A butterfly valve shuts water off at up to 16 bar and 110 C. One replaceable liner has to seal the disc, the stem holes and both pipe flanges, with no separate gaskets. We need 4,000 a year.

From the disc's centre, with x along the pipe:
- Body: a 94 mm bore from x = -18 to 18, then 103 mm recesses out to faces at x = ±23.
- Pipe flanges: flat, tight against the body at x = ±23.
- Disc: 79.2 mm across the rim, turning a quarter turn about the stem.
- Disc hubs: 24 mm across, with end faces 37.6 mm above and below the centre.
- Stem: 16.9 mm above the disc, 13.9 mm below.
- It goes in by hand, folded.

Hot water points to EPDM, and the lips that lock over the body's rib call for a compression-moulded ring that folds.

The bore is 78 mm, so the disc's rim presses in 0.6 mm. The wall there is 8.1 mm thick, which makes that 7%. Flats 36.8 mm from the centre meet the hubs with 0.8 mm of squeeze and seal round the stem. The stem holes are 16.4 and 13.4 mm, smaller than the stem, so they grip it too.

Each side has a 97 mm bead that reaches x = 23.8. The pipe flange presses it flush. In section, 3.4 mm² of rubber stands above the body's face. The lip beside it lies 0.5 mm below that face at its outer edge, but the corner there holds only 0.2 mm², so nearly all the displaced rubber moves inward, where the lip is open to the pipe's bore. The back is 94.2 mm across, slightly over the body's bore, so it sits tight. The slopes round the flats lead the disc's hubs in when the disc is fitted edge-on. The large radius at each end of the bore blends it into the lip. It plays no part in closing: the rim first touches the rubber about 7 mm from the middle, where the bore is straight.

The part in build123d (millimetres):

```python
"""Seat."""

from build123d import *

ON, UNDER = (Align.CENTER, Align.CENTER, Align.MIN), (Align.CENTER, Align.CENTER, Align.MAX)
FACE_X = 23
SEAT_BORE, SEAT_X, LIP_D, BEAD_D = 78, FACE_X + 0.8, 103, 97  # the pipe flanges press the lips' beads flush
LIP_RELIEF = 0.5  # each side of a bead, for some of the rubber that it displaces
RIB_D, RIB_X, SEAT_FLAT, SEAT_GRIP, STEM_GRIP = 94, 18, 36.8, 0.1, 0.3
HUB_D = 24
STEM_D = 17
STEM_END_D = 14


def turned(points, axis=Axis.Z):
    """A solid of revolution from (radius, place along the axis) corners."""
    with BuildPart() as part:
        with BuildSketch(Plane.XZ if axis == Axis.Z else Plane((0, 0, 0), (0, 1, 0), (0, 0, -1))):
            outline(points)
        revolve(axis=axis)
    return part.part


def outline(corners):
    """A face in the open sketch from corners (u, v) or (u, v, radius)."""
    area = sum(a[0] * b[1] - a[1] * b[0] for a, b in zip(corners, [*corners[1:], corners[0]]))
    face = Face(Wire.make_polygon([c[:2] for c in corners][::1 if area > 0 else -1]))
    for u, v, radius in (c for c in corners if len(c) == 3):
        face = face.fillet_2d(radius, [face.vertices().sort_by_distance((u, v, 0))[0]])
    return add(face)


bore, back, lip, face = SEAT_BORE / 2, RIB_D / 2 + SEAT_GRIP, LIP_D / 2, FACE_X - LIP_RELIEF
half = [(bore, SEAT_X - 7, 10), (bore + 2.5, face, 2), (BEAD_D / 2 - 3, face + 0.3), (BEAD_D / 2 - 1, SEAT_X, 2), (BEAD_D / 2 + 1, SEAT_X, 2),
        (lip, face), (lip, RIB_X), (back, RIB_X)]
with BuildPart() as seat:
    add(turned(half + [(r, -x, *blend) for r, x, *blend in reversed(half)], Axis.X))
    # Flats that the disc's hubs seal on
    with Locations(Plane.XY, Plane.YX):
        add(turned([(0, SEAT_FLAT), (HUB_D / 2 + 0.5, SEAT_FLAT), (HUB_D / 2 + 6, bore + 1), (0, bore + 1)]))
    Cylinder(STEM_D / 2 - STEM_GRIP, LIP_D, align=ON, mode=Mode.SUBTRACT)
    Cylinder(STEM_END_D / 2 - STEM_GRIP, LIP_D, align=UNDER, mode=Mode.SUBTRACT)

result = seat.part
```
